A wafer cassette slides into its rotor by hand and is held along four long, square edges. Each edge is held on two faces at right angles, and this part provides one of those faces. Two rotors with four edges each make 16 a machine, or 2,400 a year.

The back plate's front face is the datum; the front ring's rear face is at 165 mm, and the ring is 6.35 mm thick. The edges lie 64 mm aside and 45.5 up, and 36 aside and 67 down, in a ring of 88 mm bore radius. In the smaller rotor they lie at 52 and 35.5, and 30 and 53.2, in one of 75 mm. The door's window is 18.5 mm ahead of the ring's rear face. At each edge the guides are welded to the back plate behind, and in front to a 4.76 mm thick lug, which is itself welded to the ring's rear face.

At 3,200 rpm (335 rad/s) a full cassette, 0.6 kg and 143 mm long with its centre 7 mm low, presses on the two lower edges with 0.6 x 335² x 0.007 = 470 N. It is wet and warm inside.

A single folded angle would have a 2.5 mm radius inside, which would hold a square edge off its seat. So the part is a flat strip, and two welded together from outside leave the inner corner sharp.

It is laser-cut from 2.28 mm 316L, 17 mm wide, and electropolished after welding. A pair has a section modulus of about 130 mm³. At speed its own mass pulls with 5 N/mm and the cassette adds 235 / 143 = 1.6; 6.6 x 165² / 12 = 15 N m, or about 115 MPa. I allow 150 MPa for hot, welded 316L.

The front end bends outward by 20 degrees, with an 8 mm leg, and opens the mouth by 3 mm on each face. It reaches 9 mm past the ring's rear face, so it stands 2.8 mm proud of the ring and the cassette meets the flare before the ring's edge. It still clears the larger ring's bore by 5 mm and the window by 9 mm.

The model, in CadQuery:

```python
"""Cassette guide. A strip with a flared mouth. Two, welded from outside, make an angle whose sharp inside corner takes an edge of the cassette."""

import math
import cadquery as cq


def polar(radius, angle):
    return radius * math.cos(math.radians(angle)), radius * math.sin(math.radians(angle))


GA18, GA16, GA13, GA11 = 1.21, 1.52, 2.28, 3.04  # stainless sheet
BEND = {GA18: 1.3, GA16: 1.6, GA13: 2.5, GA11: 4}  # inside radius by thickness
ROTOR_SPAN = 165
GUIDE_W, GUIDE_FLARE, GUIDE_FLARE_L = 17, 20, 8


def fold(thickness):
    """How far a square bend reaches beyond the flat."""
    return BEND[thickness] + thickness


inner, outer = BEND[GA13], fold(GA13)


def bend_point(radius, angle):
    """A point (y, z) on the bend, at an angle from its start."""
    across, along = polar(radius, angle)
    return outer - across, ROTOR_SPAN + along


leg_z, leg_y = polar(GUIDE_FLARE_L, GUIDE_FLARE)
inner_end = bend_point(inner, GUIDE_FLARE)

result = (
    cq.Workplane("YZ")
    .moveTo(0, 0)
    .lineTo(0, ROTOR_SPAN)
    .threePointArc(bend_point(outer, GUIDE_FLARE / 2), bend_point(outer, GUIDE_FLARE))
    .line(leg_y, leg_z)
    .lineTo(inner_end[0] + leg_y, inner_end[1] + leg_z)
    .lineTo(*inner_end)
    .threePointArc(bend_point(inner, GUIDE_FLARE / 2), (GA13, ROTOR_SPAN))
    .lineTo(GA13, 0)
    .close()
    .extrude(GUIDE_W / 2, both=True)
)
```
